- Stiffens the curved neck of a robot's head frame against sideways pushes.
- The neck is two steel cheeks, 2.5 thick and 130 apart inside, with nothing between them from the uprights to the roof plate.
- Datum: x rearward from the robot's centre, z from the floor. The cheeks' tray-side edge curves through about (-215, 1035), (-196, 1097), (-164, 1150), (-122, 1194) and (-65, 1219). Stay inside it, as a plastic liner follows closely.
- The roof plate starts at x = -76.
- Cables run up the neck on the screen side and need something to be tied to.
- It will be joined to the cheeks for good, before plating.
- 5,000 a year.

Two cheeks only 2.5 mm thick bend sideways like a pair of rulers. Joined by a plate along one edge they become a channel 130 mm wide, and a side push then has to stretch and squash the cheeks instead of bending them.

The plate carries that load in its own plane, so 1.5 mm of DC01 is enough, and it welds easily to the cheeks. It follows the tray-side edge from z = 1057 almost to the roof plate. The screen side stays open for cables, and a tie mount sticks on its broad face.

A smooth curve would have to be rolled in a step of its own, with a radius that changes along the way. I use four flat runs of 41, 61, 60 and 49 mm, with slopes of 73, 59, 46 and 24 degrees. Three shallow bends keep it close inside the edge. It is blanked and bent, stitch welded in by TIG to limit distortion, and zinc plated with the frame.

CAD program (CadQuery, mm):

```python
"""Neck plate, drawn with its lowest run flat. The origin is the middle of that run's lower edge, on the tray side;
x runs up the neck and z points to the screen side. In the robot the origin lies at x = -212, z = 1057,
and the lowest run climbs rearward at 73 degrees."""

from math import cos, radians, sin
import cadquery as cq

NECK_T = 1.5
NECK_RUNS = [(73, 41), (59, 61), (46, 60), (24, 49)]
UPRIGHT_Y = 55
UPRIGHT = (40, 20)
UPRIGHT_SIDE = UPRIGHT_Y + UPRIGHT[1] / 2


def make_neck_plate():
    """Stitch welded (TIG) between the head frame's cheeks, it makes a channel of the neck."""
    # The bends' inner radius is the thickness, so their centres lie that far below the lower face.
    lower, upper = [], []
    x, z = 0, -NECK_T
    for slope, length in NECK_RUNS:
        fall = radians(NECK_RUNS[0][0] - slope)
        for step in (0, length):
            x, z = x + step * cos(fall), z - step * sin(fall)
            lower.append((x + NECK_T * sin(fall), z + NECK_T * cos(fall)))
            upper.append((x + 2 * NECK_T * sin(fall), z + 2 * NECK_T * cos(fall)))

    profile = cq.Workplane("XZ").moveTo(*upper[0])
    for side in (lower, upper[::-1]):
        profile = profile.lineTo(*side[0]).lineTo(*side[1])
        for start, end in zip(side[2::2], side[3::2]):
            profile = profile.tangentArcPoint(start, relative=False).lineTo(*end)
    return profile.close().extrude(UPRIGHT_SIDE, both=True)


result = make_neck_plate()
```
